Between a turning table and the gripper below it goes a plate that users take off when they change tools. From the turning axis, the table offers M6 threads at (±28, ±12) and two 5 mm dowels at ±31 mm, which stand out by 6 mm. The gripper, 42 mm wide and 56 mm deep, has M4 threads at (±7, ±20) and a 12 mm pilot boss, 5 mm high. The table's face covers the gripper's screws. A sensor bracket with two M4 screws is fixed to the front, 28 mm from the axis, at 35 and 59 mm to the right. Tools weigh up to 7 kg, and the plate may sweep a radius of 120 mm. Make 300 a year.

Tools come off and go back, so the locating holes must not wear. That speaks for steel, although the plate then weighs about 0.65 kg. It is laser-cut from 10 mm plate and blackened; the holes are finished on the mill.

The gripper's M4 screws go in from above, before the plate is fitted. Their heads sink 4.5 mm deep and lie below the face that meets the table. The M6 screws come from below, outside the gripper's body, so the plate and its gripper come off together. Two reamed holes of 5.02 mm slip over the dowels, and a reamed 12 mm hole centres the gripper on the turning axis.

The plate is 56 mm deep, like the gripper, and runs from 62 mm left to 93 mm right of the axis. Its corner sweeps 97 mm. The bracket's M4 threads are 8 mm deep in the front edge, at half its thickness.

The part in build123d (millimetres):

```python
"""Tool plate."""

from collections import namedtuple
from functools import cache
from build123d import *

BACK = (0, 1, 0)
UP = (0, 0, 1)
DOWN = (0, 0, -1)
BOTH = (-1, 1)
CENTRE = [(0, 0)]
PIPE = 9.728  # G1/8, ISO 228
PITCH = {2: 0.4, 2.5: 0.45, 3: 0.5, 4: 0.7, 5: 0.8, 6: 1, 8: 1.25, 10: 1.5, PIPE: 0.907}
CLEAR = {2.5: 2.9, 3: 3.4, 4: 4.5, 5: 5.5, 6: 6.6, 8: 9}
HEAD_ROOM = {3: 6.4, 4: 7.5, 5: 9.5, 6: 11, 8: 14}
LEAD_IN = 0.4
REAM_STOCK = 0.2
DRILL_POINT = 0.18  # length of a 140 degree point, in diameters
Bore = namedtuple("Bore", "kind d depth way spots through pitch", defaults=(False, 0))


def drilled(d, depth, way, spots, through=True):
    return Bore("drill", d, depth, way, spots, through)


def tapped(d, depth, way, spots, through=False, pitch=None):
    return Bore("tap", d, depth, way, spots, through, pitch or PITCH[d])


def reamed(d, depth, way, spots, through=False):
    return Bore("ream", d, depth, way, spots, through)


def sunk(d, depth, way, spots):
    return Bore("flat", d, depth, way, spots)


def counterbored(screw, sink, depth, way, spots):
    return [sunk(HEAD_ROOM[screw], sink, way, spots), drilled(CLEAR[screw], depth, way, spots)]


def on_y(y, places):
    return [(x, y, z) for x, z in places]


def on_z(z, places):
    return [(x, y, z) for x, y in places]


def pair(u, v):
    return [(-u, v), (u, v)]


def four(u, v, about=(0, 0)):
    return [(about[0] + a * u, about[1] + b * v) for a in BOTH for b in BOTH]


def oblong(u0, u1, v0, v1, r=0):
    return [(u0, v0, r), (u1, v0, r), (u1, v1, r), (u0, v1, r)]


def pilot(bore):
    """Diameter and depth of the drilled hole under a thread or a reamed hole."""
    if bore.kind == "tap":
        return round(bore.d - bore.pitch + 0.01, 1), bore.depth + 3 * bore.pitch
    return bore.d - REAM_STOCK, bore.depth + 1


TOOL_SCREWS, TOOL_DOWELS = four(28, 12), pair(31, 0)
TOOL_LEFT, TOOL_RIGHT, TOOL_T = -62, 93, 10
GRIP_Y = 28
GRIP_PILOT = 12
GRIP_SCREWS = four(7, 20)
TOOL_HOLES = [*counterbored(4, 4.5, TOOL_T, DOWN, on_z(TOOL_T, GRIP_SCREWS)), drilled(CLEAR[6], TOOL_T, DOWN, on_z(TOOL_T, TOOL_SCREWS)),
              reamed(5.02, TOOL_T, DOWN, on_z(TOOL_T, TOOL_DOWELS), True), reamed(GRIP_PILOT, TOOL_T, DOWN, on_z(TOOL_T, CENTRE), True),
              tapped(4, 8, BACK, on_y(-GRIP_Y, [(35, TOOL_T / 2), (59, TOOL_T / 2)]))]


def outline(points, plane=Plane.XY):
    """A closed outline on the plane; a third number rounds its corner."""
    with BuildSketch(plane) as sketch:
        turning = sum(a[0] * b[1] - b[0] * a[1] for a, b in zip(points, [*points[1:], points[0]]))
        Polygon(*[p[:2] for p in (points if turning > 0 else points[::-1])], align=None)
        for u, v, radius in (p for p in points if len(p) > 2 and p[2]):
            fillet(sketch.vertices().sort_by_distance((u, v, 0))[0], radius)
    return sketch.sketch


def half_section(profile):
    return outline([(0, profile[0][1]), *[(d / 2, z) for d, z in profile if d], (0, profile[-1][1])], Plane.XZ)


@cache
def hole_shape(kind, d, depth, through, pitch):
    """What a hole takes away, from its mouth at the origin along +z."""
    profile = [(d, 0), (d, depth)]
    if kind in ("ream", "bore"):
        profile = [(d + 2 * LEAD_IN, 0), (d, LEAD_IN), (d, depth)]
    if kind == "lead":
        profile = [(d + 2 * depth, 0), (d - 2 * depth, 2 * depth)]
    if kind == "sink":
        profile = [(2.24 * d, 0), (CLEAR[d], (2.24 * d - CLEAR[d]) / 2), (CLEAR[d], depth)]  # ISO 10642
    if not through and kind in ("tap", "ream"):
        core, deep = pilot(Bore(kind, d, depth, UP, [], through, pitch))
        profile += [(core, depth), (core, deep)]
    if not through and kind in ("tap", "ream", "drill"):
        profile.append((0, profile[-1][1] + DRILL_POINT * profile[-1][0]))
    with BuildPart() as shape:
        revolve(half_section(profile), Axis.Z)
    return shape.part


def drill(holes):
    """Cuts the listed holes in the piece that is being built."""
    for bore in holes:
        shape = hole_shape(bore.kind, bore.d, bore.depth, bore.through, bore.pitch)
        with Locations(*[Plane(spot, z_dir=bore.way).location for spot in bore.spots]):
            add(shape, mode=Mode.SUBTRACT)


points = oblong(TOOL_LEFT, TOOL_RIGHT, -GRIP_Y, GRIP_Y, 3)
thickness = TOOL_T
holes = TOOL_HOLES

with BuildPart() as piece:
    extrude(outline(points), thickness)
    drill(holes)

result = piece.part
```
